Close a small water tank inside a robot for good. Datum: middle of the tank's rim, z up.

The tank is ABS, 54 × 36 mm outside with 5 mm corners. Inside it measures 50.6 × 32.6 with 3.3 corners, and its floor is 34.3 below the rim. An overflow pipe 7 across stands at (−15, 0) and ends 3 below the rim; it also lets air in and out.

Two silicone hoses, 2.5 bore and 3.5 outside, come from above: filling at (12, 8), and suction to a pump at (12, −8). The pump must get nearly all the water, about 50 mL. A shell lies 20.5 mm above the rim, and the hoses have to bend beneath it. The robot tilts by a few degrees and shakes. 200,000 a year.

The pump draws from above, so the suction port needs a tube down to the floor. I mould it on the lid and save a hose inside the tank. It ends 1.8 mm above the floor, which leaves about 50.6 × 32.6 × 1.8 = 3 mL behind. The tube tapers from 7 mm outside, and its bore opens from 3.3 to 4 downward, so that the core draws out.

The lid is ABS like the tank, and is welded on. A plate 1.7 mm thick covers the rim. A skirt 2.5 deep drops inside with 0.05 mm of play per side and holds the lid in place for welding. If the plate lay flat on the 1.7 mm rim, an ultrasonic weld would start unevenly and could leak. So a ridge runs all round its underside, over the middle of the rim. It is 0.4 high, and narrows from 0.8 wide to 0.13 at its tip; it melts away in the weld.

The hose tails are 3 mm across with a low barb, pushed into the 2.5 mm hoses. They are only 6 mm high, which leaves 12.8 under the shell for the bends.

The model, in CadQuery:

```python
"""Reservoir lid. The middle of the tank's rim is at (74, 57, 56), z up."""

import cadquery as cq

SIDES = (1, -1)  # the two ways along y
DRAFT = 0.6
PLATE_TOP = 20
SPIGOT, SPIGOT_BORE, BARB = 3, 1.2, 0.22  # for silicone hose 2.5 x 3.5; how far a barb stands out
RESERVOIR = (54, 36)
RESERVOIR_AT = (74, 57)
RESERVOIR_TOP = 56
RESERVOIR_BARBS = [(RESERVOIR_AT[0] + 12, RESERVOIR_AT[1] + side * 8) for side in SIDES]  # refill and suction


def block(inset, r, height, draft=0):
    """A rounded block on the rim, smaller than the reservoir by the inset."""
    outline = cq.Sketch().rect(RESERVOIR[0] - inset, RESERVOIR[1] - inset).vertices().fillet(r)
    return (
        cq.Workplane("XY", origin=(*RESERVOIR_AT, RESERVOIR_TOP))
        .placeSketch(outline)
        .extrude(height, taper=draft)
    )


def hose_tail(d, root, tip):
    """A spigot with a low barb."""
    radius = d / 2
    return (
        cq.Workplane("XZ")
        .polyline([
            (0, root),
            (radius, root),
            (radius, tip - 3),
            (radius + BARB, tip - 2.6),
            (radius - 0.1, tip),
            (0, tip),
        ])
        .close()
        .revolve(360, (0, 0), (0, 1))
    )


top = RESERVOIR_TOP + 1.7
tube_end = PLATE_TOP + 3.5

lid = block(0, 5, top - RESERVOIR_TOP)
lid = lid.union(block(3.5, 3.3, -2.5, 2).cut(block(6, 2, -2.5, -2)))
# ridge over the middle of the rim, which melts away in the weld
lid = lid.union(block(0.9, 4.55, -0.4, 40).cut(block(2.5, 3.75, -0.4, -40)))

for x, y in RESERVOIR_BARBS:
    lid = lid.union(hose_tail(SPIGOT, top, top + 6).translate((x, y, 0)))

# dip tube
lid = lid.union(
    cq.Workplane("XY", origin=(*RESERVOIR_BARBS[1], RESERVOIR_TOP))
    .circle(7 / 2)
    .extrude(tube_end - RESERVOIR_TOP, taper=DRAFT)
)
lid = lid.cut(
    cq.Workplane("XY", origin=(*RESERVOIR_BARBS[1], tube_end))
    .circle(4 / 2)
    .extrude(RESERVOIR_TOP - tube_end, taper=DRAFT)
)

lid = lid.cut(
    cq.Workplane("XY", origin=(0, 0, RESERVOIR_TOP))
    .pushPoints(RESERVOIR_BARBS)
    .circle(SPIGOT_BORE / 2)
    .extrude(top + 6 - RESERVOIR_TOP)
)

result = lid
```
